On the body side of a toy robot's right forearm, this shell forms the elbow's pivot and closes on an outer shell at x = 0, x being outward and the elbow axis the datum. Between the two shells swings a 13.6 mm wide upper arm, over 86 degrees, with a 5.5 mm bore in its outer half, a 10.25 mm one in its inner half and, inside it, a sprung ring with 24 teeth, 10 mm across, that pushes inward at x −5.5 with up to 76 N; the outer shell has a socket for the pivot's end at x 7.6, with a 2.6 mm screw through it, and 4 mm bosses to x −7.4 for 2 mm screws 8.6 and 33 mm along the forearm, 4.4 mm below the axis; and at 43 mm, 3.7 below, a hand's 7.8 mm peg, with a 12 mm collar on its inner end, turns in the end wall. It takes 0.5 N·m at the elbow and 20 N knocks; 100,000 a year.

Everything at the elbow is threaded on one stem, so I mould that stem into this shell. The ABS stem is 5.05 mm thick and ends at x 7.6 in the outer shell's socket, so it is held at both ends. One screw from outside then draws the whole stack shut.

The spring pulls on the stem with 76 N. Around its pilot hole the section is 16.6 mm², so that is under 5 MPa. Side knocks need a test.

Round the root of the stem a raised boss carries 24 moulded teeth for the ring, so the ring is the elbow's only separate toothed part.

The top is cut away where the upper arm swings, with 0.3 mm of gap beside it. The other two screws sit in wells on this side, toward the body, where they show least. Half of the wrist's 8.1 mm hole is in the end wall, so the peg is laid in and trapped. Walls are about 1.5 mm. Left solid, the 10.4 mm boss at the root of the stem would be 4.3 mm thick round the pilot hole, and would sink on the body side. So I core it from there with a ring groove, 5 mm across inside and 7.4 mm outside, down to x −7.3, which leaves 1.4 to 1.6 mm on every side of it. The 1.6 mm floor under the teeth has 25 mm² round the stem to carry the spring's 76 N, so about 3 MPa in shear. Four 1.2 mm ribs cross the groove, so that in a knock the stem doesn't lean on that floor alone.

The part in FreeCAD (millimetres):

```python
"""Right forearm inner, about the elbow axis. It is drawn as a left one, with x outward, and mirrored at the end: in the result outward is -x."""

import math

import FreeCAD as App
import Part
from FreeCAD import Vector

X, Y, Z = Vector(1, 0, 0), Vector(0, 1, 0), Vector(0, 0, 1)
INNER = -1
THIN = 1.5
RIB = 1.1
DRAFT, SKIN_DRAFT, SHUT_OFF = 0.6, 1.5, 3
LEAN = math.tan(math.radians(SKIN_DRAFT))
SMALL = {"clear": 2.3, "well": 4.4}
LARGE = {"d": 2.6, "pilot": 2.1}
SEAT = 1.5  # plastic under a screw's head
UPPER_ROWS = [(-5.4, -9.3, 9.3, 8.2), (-14.2, -9.2, 9.2, 8.1), (-36.5, -6.8, 8, 6.8)]  # z, front, back, half width
UPPER_EASE = 4
KNUCKLE_R = 6.6
ELBOW_Y, ELBOW_Z, FOREARM_DIP, ELBOW_RANGE = 8.3, -35.5, 33, (-42, 44)  # the slot for this range lies open ahead of the upper arm
FOREARM_ROWS = [(-20.4, 3.6, 1.4, 2), (-19, 3.5, -1, 5), (-14, 2.4, -6.4, 8.2), (-5, 0.8, -13.2, 11), (3, 4.2, -17, 12.2), (11, 8.2, -19.4, 12.8), (18, 9, -20, 13), (30, 8.6, -18.8, 12.9), (43, 7.6, -15, 12.3)]  # from the elbow, top, bottom, half width
WRIST_U, WRIST_V = FOREARM_ROWS[-1][0], -3.7
FOREARM_SCREWS, FOREARM_SEAT = [(8.6, -4.4), (33, -4.4)], -7.4
FOREARM_LINE, LINE = [(44, -6), (18, -6.8), (5, -15)], (0.5, 0.35)
ELBOW_BOSS_D = 10.4
ELBOW_GAP = 0.3
WRIST_PEG = 7.9
CLICKS = 24
CLICK_D = 10
CLICK_BORE = 5.5
CLICK_HIGH = 0.55
STEM_D = 5.05
ELBOW_CLICK_X = -5.5
ELBOW_PIN_END = 7.6
ELBOW_TAB_ANGLE = 52
BOSS_CORE = (5, 7.4, -7.3)  # the ring groove that cores the boss at the stem's root: inside, outside, floor


def rounds(points, way, d, length, draft=0.0):
    """Round posts or holes from each point along way; they widen by the draft."""
    if draft:
        end = d / 2 + length * math.tan(math.radians(draft))
        return [Part.makeCone(d / 2, end, length, p, way) for p in points]
    return [Part.makeCylinder(d / 2, length, p, way) for p in points]


def block(x, y, z, draft=DRAFT):
    """A rib or pocket between these bounds; along x they are (tip, root), and it widens toward the root."""
    (y0, y1), (z0, z1) = sorted(y), sorted(z)
    ends = []
    for at in x:
        g = abs(at - x[0]) * math.tan(math.radians(draft))
        corners = [Vector(at, y0 - g, z0 - g), Vector(at, y1 + g, z0 - g), Vector(at, y1 + g, z1 + g), Vector(at, y0 - g, z1 + g)]
        ends.append(Part.makePolygon(corners + corners[:1]))
    return Part.makeLoft(ends, True, True)


def pilots(points, way, screw, depth):
    """Pilot holes with a lead-in; a long boss is cored on below its screw."""
    return rounds(points, way, screw["pilot"], depth, -DRAFT) + rounds(points, way, screw["d"] + 0.1, 0.5, -30)


def well_posts(points, way, screw, length):
    """In a shell's room: the posts that hold its screw wells, from where they meet the other shell's bosses."""
    return rounds(points, way * -1, screw["well"] + 2 * RIB, length, DRAFT)


def wells(points, way, screw, depth):
    """Wells for screws that go in along way."""
    holes = rounds([p + way for p in points], way * -1, screw["clear"], SEAT + 2)
    return holes + rounds([p - way * SEAT for p in points], way * -1, screw["well"], depth, DRAFT)


def curve(rows, at):
    """The sizes at any station, on smooth curves through the rows that never overshoot them."""
    k = min(max(sum(r[0] <= at for r in rows) - 1, 0), len(rows) - 2)

    def slope(i, j):
        p, q = ((rows[n + 1][j] - rows[n][j]) / (rows[n + 1][0] - rows[n][0]) for n in (max(i - 1, 0), min(i, len(rows) - 2)))
        return 2 * p * q / (p + q) if p * q > 0 else 0

    h = rows[k + 1][0] - rows[k][0]
    t = (at - rows[k][0]) / h
    return [(1 + 2 * t) * (1 - t) ** 2 * rows[k][j] + t * (1 - t) ** 2 * h * slope(k, j) + t * t * (3 - 2 * t) * rows[k + 1][j] + t * t * (t - 1) * h * slope(k + 1, j) for j in range(1, len(rows[0]))]


def even(rows, count):
    """Rows at even steps along the skin: a loft through uneven sections bulges."""
    run = [0]
    for a, b in zip(rows, rows[1:]):
        run.append(run[-1] + math.hypot(b[0] - a[0], max(abs(v - u) for u, v in zip(a[1:], b[1:]))))
    stations = [(s, *r) for s, r in zip(run, rows)]
    return [curve(stations, run[-1] * k / (count - 1)) for k in range(count)]


def eased(corners):
    """A closed section through corners (point, ease); each is blended over its ease, one length or (before, after)."""
    edges, ends = [], []
    for k, (p, ease) in enumerate(corners):
        a, b = ease if isinstance(ease, tuple) else (ease, ease)
        p, before, after = Vector(*p), Vector(*corners[k - 1][0]), Vector(*corners[(k + 1) % len(corners)][0])
        ends.append((p + (before - p).normalize() * a, p, p + (after - p).normalize() * b))
    for k, (a, p, b) in enumerate(ends):
        if (a - p).Length > 1e-7:
            bezier = Part.BezierCurve()
            bezier.setPoles([a, p, b])
            edges.append(bezier.toShape())
        edges.append(Part.makeLine(b, ends[(k + 1) % len(ends)][0]))
    return Part.Wire(edges)


def upper_half(side, wall, rows):
    past, ease = -side * bool(wall), UPPER_EASE - wall * 0.6
    sections = []
    for z, front, back, half in rows:
        front, back, half = front + wall, back - wall, half - wall
        corners = [(past, front, 0), (side * half, front + half * LEAN, ease), (side * half, back - half * LEAN, ease), (past, back, 0)]
        rise = LEAN / 2 * ((z == rows[-1][0]) - (z == rows[0][0]))
        sections.append(eased([((x, y, z + rise * side * x + wall * (z in (rows[0][0], rows[-1][0]))), e) for x, y, e in corners]))
    return Part.makeLoft(sections, True, True)


def forearm_half(side, wall=0.0):
    """The forearm about its elbow, with the wrist toward -y, less a wall."""
    rows, past, sections = FOREARM_ROWS, -side * 0.5 * bool(wall), []
    if wall:
        stations = [rows[0][0] + 3.4 * wall, *(r[0] for r in rows[1:-1] if r[0] > rows[0][0] + 3.4 * wall + 1), WRIST_U - wall]
        rows = [(u, *(size - way * wall * math.hypot(1, (b - a) / 0.2) for size, way, a, b in zip(curve(FOREARM_ROWS, u), (1, -1, 1), curve(FOREARM_ROWS, u - 0.1), curve(FOREARM_ROWS, u + 0.1)))) for u in stations]
    for u, top, bottom, half in even(rows, 16):
        tall, rake = top - bottom, LEAN / 2 * (u - rows[0][0]) / (rows[-1][0] - rows[0][0])
        corners = [(past, top, 0), (side * half, top - half * 0.06, (half * 0.38, tall * 0.2)), (side * half * 0.97, bottom + half * 0.05, (tall * 0.42, half * 0.75)), (past, bottom, 0)]
        sections.append(eased([((x, -u + rake * side * x, z), ease) for x, z, ease in corners]))
    return Part.makeLoft(sections, True, False, False, 8)


ELBOW = Vector(0, ELBOW_Y, ELBOW_Z)
ELBOW_HALF = UPPER_ROWS[-1][3]
FOREARM_POSTS = [Vector(FOREARM_SEAT, -u, v) for u, v in FOREARM_SCREWS]


def click_grooves():
    """Radial grooves that cut teeth about z = 0 in what lies below; a groove lies on +x."""
    slope, side = CLICK_HIGH / CLICK_D, math.tan(math.pi / CLICKS)
    ends = []
    for r in (CLICK_BORE / 2 - 1, CLICK_D / 2 + 0.6):
        corners = [Vector(r, 0, -slope * r), Vector(r, 2 * side * r, 3 * slope * r), Vector(r, -2 * side * r, 3 * slope * r)]
        ends.append(Part.makePolygon(corners + corners[:1]))
    groove = Part.makeLoft(ends, True, True)
    return [groove.rotated(Vector(0, 0, 0), Z, k * 360 / CLICKS) for k in range(CLICKS)]


def clicks(placement, bore, deep):
    """A toothed tube: its teeth lie about the placement's xy plane and point along its z."""
    high = deep + CLICK_HIGH / 2 + 0.01
    tube = Part.makeCylinder(CLICK_D / 2, high, Vector(0, 0, -deep))
    tube = tube.cut(Part.makeCylinder(bore / 2, high + 2, Vector(0, 0, -deep - 1)))
    for groove in click_grooves():
        tube = tube.cut(groove)
    return tube.transformed(placement.toMatrix())


def elbow_opening(side):
    """The room that the upper arm sweeps through the forearm's top."""
    arm = upper_half(side, -ELBOW_GAP, [(ELBOW_Z + 26, *curve(UPPER_ROWS[1:], ELBOW_Z + 26)), UPPER_ROWS[-1]])
    arm = arm.translated(ELBOW * -1).rotated(Vector(0, 0, 0), X, -FOREARM_DIP - ELBOW_RANGE[0])
    knuckle = block((side * (ELBOW_HALF + ELBOW_GAP + 0.3), -side), (KNUCKLE_R + ELBOW_GAP, -8), (-3, 14), SHUT_OFF)
    return [arm, knuckle]


def skin_line(side):
    """The groove along the skin, with a mitred corner."""
    a, b, c = [Vector(side * 10 - 5, -u, v) for u, v in FOREARM_LINE]
    first, last = X.cross(b - a).normalize(), X.cross(c - b).normalize()
    mitre = (first + last) * (1 / (1 + first.dot(last)))
    half = LINE[0] / 2
    corners = [a + first * half, b + mitre * half, c + last * half, c - last * half, b - mitre * half, a - first * half]
    strip = Part.Face(Part.makePolygon(corners + corners[:1])).extrude(X * 10)
    return strip.cut(forearm_half(side, LINE[1]))


def wrist_hole():
    return Part.makeCylinder(WRIST_PEG / 2 + 0.12, THIN + 2, Vector(0, -WRIST_U - 1, WRIST_V), Y)


def forearm_shell(side):
    boss_x = side * (ELBOW_HALF + ELBOW_GAP)
    inward = X * -1
    pin_end = X * ELBOW_PIN_END

    room = forearm_half(side, THIN)
    for post in well_posts(FOREARM_POSTS, X, SMALL, 8):
        room = room.cut(post)

    shell = forearm_half(side).cut(room)
    for tool in [skin_line(side), *elbow_opening(side), wrist_hole()]:
        shell = shell.cut(tool)

    boss = rounds([X * boss_x], inward, ELBOW_BOSS_D, 4.4, -DRAFT)[0]
    tab_way = App.Rotation(X, ELBOW_TAB_ANGLE - FOREARM_DIP).multVec(Z)
    turn = App.Rotation(tab_way, X.cross(tab_way), X, "ZXY")
    teeth = clicks(App.Placement(X * ELBOW_CLICK_X, turn), STEM_D - 1, ELBOW_CLICK_X - boss_x + 0.1)
    stem = rounds([pin_end], inward, STEM_D, ELBOW_PIN_END - boss_x + 0.5, DRAFT)[0]
    stem = stem.makeChamfer(0.3, [e for e in stem.Edges if e.BoundBox.XMin > ELBOW_PIN_END - 0.01])
    shell = shell.fuse(boss).fuse(teeth).fuse(stem).removeSplitter()

    for hole in pilots([pin_end], inward, LARGE, 17.8):
        shell = shell.cut(hole)

    # from the body side; four ribs stay across the groove and stiffen the stem's root
    inside, outside, floor = BOSS_CORE
    core = rounds([X * floor], inward, outside, 6, DRAFT)[0]
    core = core.cut(rounds([X * floor], inward, inside, 6, -DRAFT)[0])
    for a, b in ((outside, RIB / 2), (RIB / 2, outside)):
        core = core.cut(block((floor - 7, floor + 1), (-a, a), (-b, b)))
    shell = shell.cut(core)

    for hole in wells(FOREARM_POSTS, X, SMALL, 6):
        shell = shell.cut(hole)
    return shell


part = forearm_shell(INNER)

result = part.mirror(Vector(0, 0, 0), X)
Part.show(result)
```
